- Houses a needle bearing in the side plate of a press.
- Datum: the face toward the middle of the press, where a thrust washer runs.
- Plate: 10 mm steel, bored Ø28 from inside to a depth of 8.5 mm, with a lip behind. The seat's floor lies 12.7 mm from the datum.
- Bearing: drawn cup, Ø22 outside, 12 mm long, pressed in. Its far end lies level with the seat's floor.
- Thrust washer: bronze, 16 x 30 mm, with 0.1 mm of play.
- Radial load: 6 kN; the shaft rocks through 59.5°.
- Greased once, at assembly.
- Quantity: 600 a year.

A drawn cup is thin and takes its shape from its housing, so all 12 mm need support. The plate's seat offers only 8.5 mm. The sleeve therefore stands 4.2 mm out of the plate and holds the whole cup, with 3 mm of wall.

I turn it from C45 bar, face it to 12.7 mm, and grind it outside to 28.04 mm, for 0.04 mm of interference. That press closes the bore by about 0.03 mm where the plate grips it, which can use up the needles' play. So I leave the bore 0.2 mm under size, and fine-bore it to 22 mm for the cup's press fit once the sleeve sits in its plate. 6 kN on 28 x 8.5 mm is 25 N/mm² against the plate, so unhardened steel will do.

The end that enters the plate has a slim lead, 0.8 mm long and 0.2 mm deep. The bore opens by 0.2 mm a side over its first 0.7 mm to start the cup. The cup then sits 0.7 mm below the face, and the washer runs on the sleeve alone.

The part in build123d (millimetres):

```python
"""Bearing sleeve. Seats the whole of a needle cup, which is longer than the plate is thick; the thrust washer runs on z = 0."""

from math import radians, sin, tan
from build123d import *

SLEEVE_PRESS = 0.04
END_PLAY = 0.2
PIN_LEAD = 0.8
GAP = 52
PLATE_T = 10
OUTER = GAP / 2 + PLATE_T
LEVER_T = 12
BEARING_SEAT_D = 28
BEARING_LIP = 1.5
THRUST_T = 1.5
EYE_W = 16
LEVER_X = EYE_W / 2 + END_PLAY
THRUST_X = LEVER_X + LEVER_T
BEARING_END_X = OUTER - BEARING_LIP
BEARING_SLEEVE_L = BEARING_END_X - THRUST_X - THRUST_T - END_PLAY / 2
NEEDLE_BEARING_OD = 22  # outside diameter, once pressed in
NEEDLE_BEARING_L = 12  # width


def rounded(corners):
    """A face through corners (x, y) or (x, y, radius)."""
    points, stops = [Vector(c[0], c[1]) for c in corners], []
    for k, corner in enumerate(corners):
        here, radius = points[k], corner[2] if len(corner) > 2 else 0
        back, on = (points[k - 1] - here).normalized(), (points[(k + 1) % len(points)] - here).normalized()
        half = radians(back.get_angle(on)) / 2
        crown = here + (back + on).normalized() * (radius / sin(half) - radius) if radius else None
        stops.append((here + back * (radius / tan(half)), crown, here + on * (radius / tan(half))))
    edges = []
    for k, (start, crown, end) in enumerate(stops):
        if (start - stops[k - 1][2]).length > 1e-6:
            edges.append(Edge.make_line(stops[k - 1][2], start))
        if crown is not None:
            edges.append(Edge.make_three_point_arc(start, crown, end))
    face = Face(Wire(edges))
    return face if face.normal_at().Z > 0 else -face


def turned(profile, mode=Mode.ADD):
    """Revolves (r, z) or (r, z, corner radius) about z."""
    revolve(Plane.XZ * rounded(profile), Axis.Z, mode=mode)


r, seat, end, lead = (BEARING_SEAT_D + SLEEVE_PRESS) / 2, NEEDLE_BEARING_OD / 2, BEARING_SLEEVE_L, 0.2
with BuildPart() as sleeve:
    turned([(seat + lead, 0), (r - lead, 0), (r, lead), (r, end - PIN_LEAD), (r - lead, end), (seat, end), (seat, end - NEEDLE_BEARING_L)])

result = sleeve.part
```
